A vacuum interrupter has a ceramic tube, closed at its upper end by a metal cap through which the fixed contact's stem passes. Heights are from the tube's end face.

- Tube: alumina, 98 mm outside. A centring land 90.6 mm across stands 1 mm above the end face.
- Stem: copper, 25 mm. Its 34 mm collar ends at 9.8 mm; a 1 mm shield lies on the collar and must touch the cap's underside at 10.8 mm.
- All joints are made vacuum-tight in one furnace. The metal shrinks more than the ceramic as it cools, and must not crack it.
- Outside pressure 0.1 MPa, for life. Resin cast round the interrupter later backs up the stem against the contact force.
- The resin's cavity is 102 mm across and ends at 14 mm; silicone fills what the cap leaves.
- 1800 a year, which won't pay for press tools.

Sealing steel to ceramic is the hard part, because the two shrink by different amounts after brazing. The cap is a cup of 1.2 mm 304L sheet that stands on the ceramic with the bare edge of its skirt. So thin a skirt yields as it cools; a thick plate brazed flat on the rim would pull on the ceramic instead.

The skirt is 90.8 mm inside, which centres it on the 90.6 mm land with 0.1 mm all round. It rises straight, then runs in a cone to a flat top. The top's underside lies at 10.8 mm, on the shield. Overall the cap is 12 mm high, so 2 mm are left for silicone. The air presses on it with 0.1 MPa × π × 46² = 660 N.

The stem's hole is reamed to 25.1 mm, a gap of 0.05 mm all round for the braze.

Spinning needs only a former, which suits 1800 a year without press tools.

The part in CadQuery (millimetres):

```python
"""Fixed cap."""

from math import atan2, pi, tan
import cadquery as cq

BRAZE_GAP = 0.1  # on the diameter
BOTTLE_R = 49
BOTTLE_WALL = 6
CAP_H = 12
CAP_T = 1.2
CAP_BEND = 3
CAP_R = BOTTLE_R - BOTTLE_WALL / 2
CAP_LINE = [(CAP_R, 0), (CAP_R, 6), (33, CAP_H - CAP_T / 2)]
STEM_D = 25

hole = STEM_D + BRAZE_GAP

(foot_r, foot_z), (low_r, low_z), (top_r, top_z) = CAP_LINE
slope = atan2(top_z - low_z, low_r - top_r)


def face_line(d):
    """One face of the sheet, at a distance d outside its middle line."""
    return [
        (foot_r + d, foot_z),
        (low_r + d, low_z + d * tan((pi / 2 - slope) / 2)),
        (top_r + d * tan(slope / 2), top_z + d),
        (hole / 2, top_z + d),
    ]


outer = face_line(CAP_T / 2)
inner = face_line(-CAP_T / 2)

section = cq.Sketch().polygon([*outer, *inner[::-1], outer[0]])
for line, radius in ((outer, CAP_BEND + CAP_T), (inner, CAP_BEND)):
    for r, z in line[1:3]:
        section.reset().vertices(cq.selectors.NearestToPointSelector((r, z, 0))).fillet(radius)
section.reset()

result = cq.Workplane("XZ").placeSketch(section).revolve(360, (0, 0, 0), (0, 1, 0))
```
